Cover the belt side of an upright travelling rail in a vending machine, in view behind glass; 3,000 a year.

Datum: x to the left from the right face of the rail's end plates; y rearward and z up from the lower pulley's axis. The upper axis is at z 1472.

- Pulleys: 21.5 mm radius, out to x 29.5; the lower post's head reaches x 29.3.
- End plates, for fixing: from y -21.5, at z -24 to 8 and 1429 to 1500.
- Rail: hide its left side, to y 65. Its top is at z 1504.
- Motor: 42 mm, on the right face at the upper axis.
- Switch: y 51 to 64, z 1471 to 1500, out to x 33; it must reach the wall.
- The cup passes 1 mm to the right of the plates, from y -5 rearward, and its arm enters there.
- Fixed parts stand at y -26.5 and, above z 1438, also behind the cover at y 68.5.
- End stop: a rubber pad on the wall, 40 x 25 mm, meets the cover at x 32, y 21, z 4, with 120 N.

A long, visible shell with one open side is a folded channel: 1 mm DC01, 1,521 mm long, laser-cut, folded twice and powder coated white.

The front is 33 mm wide and lies 24 mm ahead of the pulley axis, which leaves 1.5 mm over the pulleys inside and 2.5 mm to the fixed parts outside. The left side is 91 mm deep and hides the rail but for 3 or 4 mm at its ends. The right return is only 15 mm, so it ends at y -9 and leaves the slot for the cup's arm.

Three screws go through the return into the end plates, and their heads stay ahead of the cup. Two of them are at the foot, 15 mm apart, because the end stop strikes there. Alone, the thin side would give 1.5 mm under the 120 N and then rest on the lower pulley, whose rim stands 0.2 mm further out than the post's head; a turning pulley must not be the end stop. So a zinc-plated steel disc 12 mm across and 1 mm thick is glued inside the side over the post's head, after coating. The side gives 0.7 mm there, and about 1.1 mm at the pulley's rear edge, where it has 1.5 mm, and rests on the post, which is the real stop. The disc passes the pulley's rim with 0.5 mm to spare when the cover is pushed on from the front.

At the top the return is cut away for 54 mm for the motor, and the left side has a notch through which the switch looks out.

The model, in build123d, with the steel disc in its place:

```python
"""Rail cover. Here x runs to the right, and the brief's datum lies at x -64, y 83, z 276."""

from math import copysign
from build123d import *

CLEAR = {2.9: 3.3, 3: 3.4, 4: 4.5, 4.2: 4.6, 4.8: 5.2, 5: 5.3, 6: 6.6}  # clearance hole for a screw
COVER = 1
CUP_Y = 128
Y_PULLEY_Y, Y_PULLEY_Z = 83, (276, 1748)
STOP_DISC = (12, 1)  # diameter and thickness
RAIL_COVER_X, RAIL_COVER_Y, RAIL_COVER_Z, RAIL_COVER_SCREW_Z = (-96, -63), (59, 150), (255, 1776), (263, 278, 1712)


def across(axis, level):
    return {"x": Plane.YZ.offset(level), "y": Plane.XZ.offset(-level), "z": Plane.XY.offset(level)}[axis]


def grid(us, vs):
    return [(u, v) for u in us for v in vs]


def poly(*points):
    """A closed outline; a third number rounds that corner."""
    with BuildSketch() as sketch:
        corners = [p[:2] for p in points]
        area = sum(a[0] * b[1] - b[0] * a[1] for a, b in zip(corners, corners[1:] + corners[:1]))
        Polygon(*(corners if area > 0 else corners[::-1]), align=None)
        for p in points:
            if len(p) > 2 and p[2]:
                fillet(sketch.vertices().sort_by_distance((p[0], p[1], 0))[0], p[2])
    return sketch.sketch


def rect(u0, u1, v0, v1, radius=0):
    return rects([((u0 + u1) / 2, (v0 + v1) / 2)], abs(u1 - u0), abs(v1 - v0), radius)


def repeated(sketch, centres):
    face = sketch.face()
    return Sketch([face.moved(Pos(*centre)) for centre in centres])


def rects(centres, width, height, radius=0):
    with BuildSketch() as sketch:
        RectangleRounded(width, height, radius) if radius else Rectangle(width, height)
    return repeated(sketch, centres)


def discs(centres, diameter):
    with BuildSketch() as sketch:
        Circle(diameter / 2)
    return repeated(sketch, centres)


def bent(thickness, *points, radius=None):
    """A section of bent sheet. The points run along one face, the metal lies to their left, and the inside radius is one thickness unless given."""
    inner, line = radius or thickness, [Vector(p) for p in points]
    ways = [(b - a).normalized() for a, b in zip(line, line[1:])]
    lefts = [Vector(-w.Y, w.X) for w in ways]
    near, far = [(*points[0], 0)], [(*tuple(line[0] + lefts[0] * thickness)[:2], 0)]
    for k in range(1, len(line) - 1):
        outside = ways[k - 1].cross(ways[k]).Z > 0
        mitre = line[k] + (lefts[k - 1] + lefts[k]) * (thickness / (1 + lefts[k - 1].dot(lefts[k])))
        near.append((*points[k], inner + thickness * outside))
        far.append((mitre.X, mitre.Y, inner + thickness * (not outside)))
    return poly(*near, points[-1], tuple(line[-1] + lefts[-1] * thickness)[:2], *far[::-1])


def pad(axis, sketch, start, end, draft=0, mode=Mode.ADD):
    """Extrudes a sketch along an axis from one level to another; with draft it narrows toward the end."""
    plane = across(axis, start)
    way = Vector(*(float(axis == a) for a in "xyz")) * copysign(1, end - start)
    solids = [Solid.extrude(plane * face, way * abs(end - start)) for face in sketch.faces()]
    if draft:
        neutral = Plane(plane.origin, z_dir=way)
        solids = [s.draft([f for f in s.faces() if abs(f.normal_at().dot(way)) < 0.5], neutral, draft) for s in solids]
    add(solids, mode=mode)


def cut(axis, sketch, start, end, draft=0):
    pad(axis, sketch, start, end, draft, Mode.SUBTRACT)


def block(x0, x1, y0, y1, z0, z1, mode=Mode.ADD):
    pad("z", rect(x0, x1, y0, y1), z0, z1, mode=mode)


def pocket(x0, x1, y0, y1, z0, z1):
    block(x0, x1, y0, y1, z0, z1, Mode.SUBTRACT)


def holes(axis, centres, diameter, start, end):
    cut(axis, discs(centres, diameter), start, end)


RAIL_COVER_SCREWS = grid([RAIL_COVER_Y[0] + 9], RAIL_COVER_SCREW_Z)
HOME_SWITCH_AT = (CUP_Y + 12.6, 1752)

(left, right), (front, rear), (z0, z1) = RAIL_COVER_X, RAIL_COVER_Y, RAIL_COVER_Z
with BuildPart() as cover:
    pad("z", bent(COVER, (left, rear), (left, front), (right, front), (right, front + 15)), z0, z1)
    pocket(right - 4, right, front - 1, front + 16, Y_PULLEY_Z[1] - 26, z1)  # for the motor
    pocket(left, left + COVER, HOME_SWITCH_AT[0] - 9, rear, HOME_SWITCH_AT[1] - 10, z1)
    holes("x", RAIL_COVER_SCREWS, CLEAR[4.2], right - COVER, right)
    pad("x", discs([(Y_PULLEY_Y, Y_PULLEY_Z[0])], STOP_DISC[0]), left + COVER, left + COVER + STOP_DISC[1])  # a steel disc, glued in after coating: at the end stop it rests on the pulley's post

result = cover.part
```
